Two keys on a control panel let staff step through a display's pages, and each works a small switch behind the panel. The panel is 1.6 mm thick, and its opening for each key is 12.7 mm across. Measured back from its front, the switch's round plunger, 3.5 mm in diameter, ends at 1.4 mm and its housing starts at 12.8 mm. The plunger moves 0.3 mm under 3.5 N and returns by itself.

The keys' centres are 17 mm apart, and a 3 mm light pipe stands 10 mm from one of them. A key must not fall out through the panel, nor sink below its surface when pressed. The controls are assembled by laying the panel over the keys. The yearly number is 8,000.

The key is a small moulding in PC-ABS V0, with a 12 mm button that a fingertip finds easily.

Its face stands 0.4 mm proud of the panel, so 0.1 mm still shows after the 0.3 mm stroke. A rim 14 mm across sits 0.5 mm behind the panel and is too wide for the button's opening, which keeps the key captive. It leaves 3 mm to the next key's rim and 1.5 mm to the light pipe.

A socket behind the face fits the plunger. Its bore is 3.42 mm on the 3.5 mm plunger, and a 0.8 mm slit lets it spring open, so the key pushes on and stays without glue. The plunger's end bears on the back of the face, so the finger's force does not pass through the socket's grip.

The inside is cored from behind, and the gate is on the rim's back, out of sight.

The model, in CadQuery:

```python
"""Key. Its slit socket springs onto the switch's plunger; its rim, 0.5 behind the panel, keeps it captive.

z points out of the panel, and z = 0 lies 0.4 behind the panel's front.
"""

import cadquery as cq

T = 1.2
KEY_D = 12
KEY_BACK = T + 1.5

r = KEY_D / 2
key = (
    cq.Workplane("XZ")
    .polyline([(0, 0.8), (r - 0.3, 0.8), (r, 0.5), (r, 1 - KEY_BACK), (r + 1, 1 - KEY_BACK), (r + 1, -KEY_BACK), (r - 1.2, -KEY_BACK), (r - 1.2, -1),
               (2.8, -1), (2.75, -4.5), (1.71, -4.5), (1.71, -1), (0, -1)])
    .close()
    .revolve(360, (0, 0, 0), (0, 1, 0))
)
slit = cq.Workplane("XY", origin=(0, 0, -1)).rect(0.8, 6).extrude(-4)

result = key.cut(slit)
```
